- Keeps hands off a pump's turning coupling. One closes the front opening between two legs, an identical one the rear. It may come off only with a tool.
- Heights in mm from the plate on which the legs stand; x and y from the shaft, with this opening toward −y.
- Coupling: 82 across, from 73 to 151 high, at 2,920 rpm.
- Legs: on ±x, each 28.5° to either side, inner radius 65, outer 98, edges rounded by 1.5, with fillets of 3 at foot and top.
- Flange above: underside at 154, with M5 threads at x ±38, y −63.
- Below: a dome of radius 101, centred 53 under the plate. A plug's boss rises from it in the middle of the opening, to about 45 high at radius 65.
- Damp plant rooms, hosed down.
- 12,000 a year, two to a pump.

The guard carries no load beyond a hand or a knock, so thin sheet will do. At 12,000 a year it pays to blank and form it in a press. Stainless needs no paint where floors are hosed.

It is a curved shell, 0.8 mm thick, with an outside radius of 65 mm to match the legs' inner faces. Each edge reaches 7° behind a leg. The shell has to be squeezed by 2.8 mm a side to go in, and then holds itself while the screws are fitted.

A tab at each side, 30 mm high, lies on the leg's flank and stops the shell from being pushed in toward the coupling. Two ears at the top take M5 screws up into the flange; these are what make a tool necessary.

The lower edge ends about 1 mm above the dome. A notch of 23 mm radius clears the plug's boss. Between shell and coupling there are 23 mm.

CAD program (FreeCAD, mm):

```python
"""Coupling guard. Its edges spring in behind the legs, a tab at each side lies on the leg's face, and two screws fix it, so that it takes a tool to open.
z = 0 is the guard's lower edge, 26 above the plate on which the legs stand."""

import math
import FreeCAD as App
import Part
from FreeCAD import Vector

LEG_OUT_R, LEG_IN_R, LEG_ANGLE, LEG_H = 98, 65, 28.5, 154
GUARD_T, GUARD_FOOT, GUARD_H = 0.8, 26, 125.5
GUARD_WING = 7  # degrees that each edge reaches behind a leg: a catch of 2.8 a side
GUARD_SCREWS, GUARD_EAR_W = (76, 126), 10  # two ears are screwed up into the flange above
GUARD_ROOT, GUARD_RELIEF = 1.8, 1.5  # the slots beside a tab: degrees short of the leg, and width
GUARD_TAB_Z, GUARD_TAB_H, GUARD_TAB_L = 49, 30, 10.5
GUARD_NOTCH_R, GUARD_SCORE_Z = 23, 46.5
GUARD_CORNER_R = 20  # clears the fillets of the legs
CLEARANCE = {5: 5.5, 6: 6.6, 8: 9, 10: 11}
X, Y, Z = Vector(1, 0, 0), Vector(0, 1, 0), Vector(0, 0, 1)


def polar(radius, angle):
    return Vector(radius * math.cos(math.radians(angle)), radius * math.sin(math.radians(angle)), 0)


def bend(centre, radius, start, end):
    """An arc about centre, between two angles."""
    return Part.Arc(*[centre + polar(radius, angle) for angle in (start, (start + end) / 2, end)])


def outline(*curves):
    """A closed outline of curves, with straight lines from each to the next."""
    edges = []
    for curve, following in zip(curves, curves[1:] + curves[:1]):
        edges += [curve.toShape(), Part.makeLine(curve.EndPoint, following.StartPoint)]
    return Part.Face(Part.Wire(edges))


def sector(start, end, z, height):
    """A slice about the guard's axis, between two angles, that reaches through the sheet."""
    return Part.makeCylinder(LEG_IN_R + 1, height, Vector(0, 0, z), Z, end - start).rotated(Vector(), Z, start)


def both_sides(shapes):
    return shapes + Part.makeCompound(shapes).mirror(Vector(), X).Solids


def guard_sheet():
    """The guard's wall and the flange at its upper edge, all the way round."""
    inner, top = LEG_IN_R - GUARD_T, LEG_H - GUARD_FOOT
    centre = Vector(inner + 2 * GUARD_T, top - 2 * GUARD_T, 0)
    section = outline(
        bend(centre, 2 * GUARD_T, 180, 90),
        Part.LineSegment(Vector(LEG_OUT_R, top, 0), Vector(LEG_OUT_R, top - GUARD_T, 0)),
        bend(centre, GUARD_T, 90, 180),
        Part.LineSegment(Vector(LEG_IN_R, 0, 0), Vector(inner, 0, 0)),
    )
    return section.rotated(Vector(), X, 90).revolve(Vector(), Z, 360)


def guard_tab(length, z, root):
    """A tab, which is lanced from the guard's edge and bent outward; its bend starts at the angle root from the leg's face."""
    centre = polar(LEG_IN_R + GUARD_T, root)
    end = LEG_IN_R + length
    section = outline(
        bend(centre, 2 * GUARD_T, 180 + root, 90),
        Part.LineSegment(Vector(end, 0, 0), Vector(end, -GUARD_T, 0)),
        bend(centre, GUARD_T, 90, 180 + root),
    )
    tab = section.extrude(Vector(0, 0, GUARD_TAB_H))
    return tab.rotated(Vector(), Z, -LEG_ANGLE).translated(Vector(0, 0, z))


def guard_ear():
    """The outline of an ear, which lies under the flange above the legs, as a block above the guard's wall."""
    x, y = GUARD_SCREWS[0] / 2, -GUARD_SCREWS[1] / 2
    height = LEG_H - GUARD_H
    ear = Part.makeBox(GUARD_EAR_W, LEG_IN_R / 2, height, Vector(x - GUARD_EAR_W / 2, y - GUARD_EAR_W / 2, GUARD_H))
    corners = [e for e in ear.Edges if abs(e.CenterOfMass.z - GUARD_H - height / 2) < 1e-6]
    ear = ear.makeFillet(GUARD_RELIEF, corners)
    return ear.cut(Part.makeCylinder(CLEARANCE[5] / 2, height, Vector(x, y, GUARD_H)))


# the wall's outline from the side, with the ears on top
edge = polar(LEG_IN_R, GUARD_WING - LEG_ANGLE).y
blank = Part.makeBox(2 * LEG_OUT_R, 2 * LEG_IN_R, GUARD_H, Vector(-LEG_OUT_R, edge - 2 * LEG_IN_R, 0))
corners = [e for e in blank.Edges if abs(e.CenterOfMass.x) < 1e-6 and abs(e.CenterOfMass.y - edge) < 1e-6]
blank = blank.makeFillet(GUARD_CORNER_R, corners)
blank = blank.multiFuse(both_sides([guard_ear()]))
guard = guard_sheet().common(blank)

# the tabs, with a slot below and above each
root = -math.degrees(math.asin(2 * GUARD_T / (LEG_IN_R + GUARD_T)))
slots = [
    sector(-LEG_ANGLE - GUARD_ROOT, 0, GUARD_TAB_Z - GUARD_RELIEF, GUARD_RELIEF),
    sector(-LEG_ANGLE + root, 0, GUARD_TAB_Z, GUARD_TAB_H),
    sector(-LEG_ANGLE - GUARD_ROOT, 0, GUARD_TAB_Z + GUARD_TAB_H, GUARD_RELIEF),
]
for slot in both_sides(slots):
    guard = guard.cut(slot)
guard = guard.multiFuse(both_sides([guard_tab(GUARD_TAB_L, GUARD_TAB_Z, root)])).removeSplitter()

# the notch and the score
guard = guard.cut(Part.makeCylinder(GUARD_NOTCH_R, 2 * LEG_IN_R, Vector(), -Y))
score = Part.makeCylinder(LEG_IN_R + 1, 0.6, Vector(0, 0, GUARD_SCORE_Z))
score = score.cut(Part.makeCylinder(LEG_IN_R - 0.15, 0.6, Vector(0, 0, GUARD_SCORE_Z)))
guard = guard.cut(score)

result = guard
Part.show(result)
```
